An instrument's rear panel carries a short tube for a 2 inch extraction hose. This part joins the tube to the panel and spreads the hose's pull.

- The panel is 1.5 mm mild steel with a 47.8 mm hole.
- The tube is mild steel, 50.8 mm outside, 47.8 mm inside and 25 mm long. It stands square on the panel, concentric with the hole.
- The hose may pull sideways with 20 N at the tube's free end.
- The panel's nearest edge is 55 mm from the tube's axis.
- The joint is indoors, in solvent vapour, and is painted with the panel.
- 800 a year.

The hose's 20 N on a 25 mm lever gives 0.5 N m. On the tube's own edge that would bend the thin panel close to the hole. A flat ring 80 mm across carries it further out, and still leaves 15 mm to the panel's edge.

The ring is laser-cut from the same 1.5 mm DC01 sheet as the panel, so it needs no tool and welds to both neighbours without a change of metal. Its bore is 51.0 mm. The tube drops through with 0.1 mm all round and stands on the panel. That centres ring and tube on each other, but nothing on the ring finds the panel's hole. For welding, an expanding plug through the 47.8 mm bores of panel and tube lines these up, and the ring follows the tube.

Ring, tube and panel are powder coated together after welding, which covers the seams. The ring has no screw holes or bends.

The model, in CadQuery:

```python
"""Spigot flange."""

import cadquery as cq

SHEET = 1.5
SPIGOT_D = 50.8

result = (
    cq.Workplane("XY")
    .circle(80 / 2)
    .circle((SPIGOT_D + 0.2) / 2)
    .extrude(SHEET)
)
```
